The elbow of a manipulator is a welded box that holds an upright bearing tube. Two equal decks, upper and lower, tie the tube to the box's sides. Datum: the tube's axis.

- Tube: 122 mm outside.
- Side plates: inner faces 156 mm apart, ending 80 mm in front of the axis.
- Cross plates, 6 mm thick, stand between the decks; their outer faces are 84 mm behind and 70 mm in front of the axis.
- The decks' middles are 130 mm apart in height.
- The forearm loads the tube with a tipping moment of about 2.6 kN·m, which may act in any direction.
- Everything may be welded. 120 a year.

Two decks 130 mm apart turn the tipping moment into a pair of level forces, 2,600 / 0.13 = 20 kN each. That works the plates in their own plane, where they are stiff.

Each is a 156 × 168 mm rectangle of 10 mm S235, laser-cut with a 122.4 mm hole. The 0.4 mm lets the tube slide in before welding. With the force along the arm, the seams to the side plates share 20 kN. Even with a throat of only 3 mm they have 2 × 168 × 3 mm to carry it, which makes about 20 MPa. The narrowest steel beside the hole is 16.8 mm.

In front the deck ends flush with the side plates. Behind, it reaches 88 mm, 4 mm past the cross plate, which leaves a ledge for the weld. It is the same either way up, so one cut piece serves above and below.

CAD program (FreeCAD, mm):

```python
"""Elbow deck."""

import FreeCAD as App
import Part
from FreeCAD import Vector

ELBOW_REACH = 200
LIGHT = 10
WELD_PLAY = 0.4  # round a tube that is welded into a cut hole
CHEEK_Y = 78
ELBOW_END = 280
ELBOW_DECK_X = 112
SLEEVE_D = 122


def holes(shape, places, d):
    """Holes right through; a tapped one has its thread's diameter."""
    for x, y in places:
        shape = shape.cut(Part.makeCylinder(d / 2, 2000, Vector(x, y, -1000)))
    return shape


deck = Part.makeBox(
    ELBOW_END - ELBOW_DECK_X,
    2 * CHEEK_Y,
    LIGHT,
    Vector(ELBOW_DECK_X - ELBOW_REACH, -CHEEK_Y, 0),
)
deck = holes(deck, [(0, 0)], SLEEVE_D + WELD_PLAY)

result = deck
Part.show(result)
```
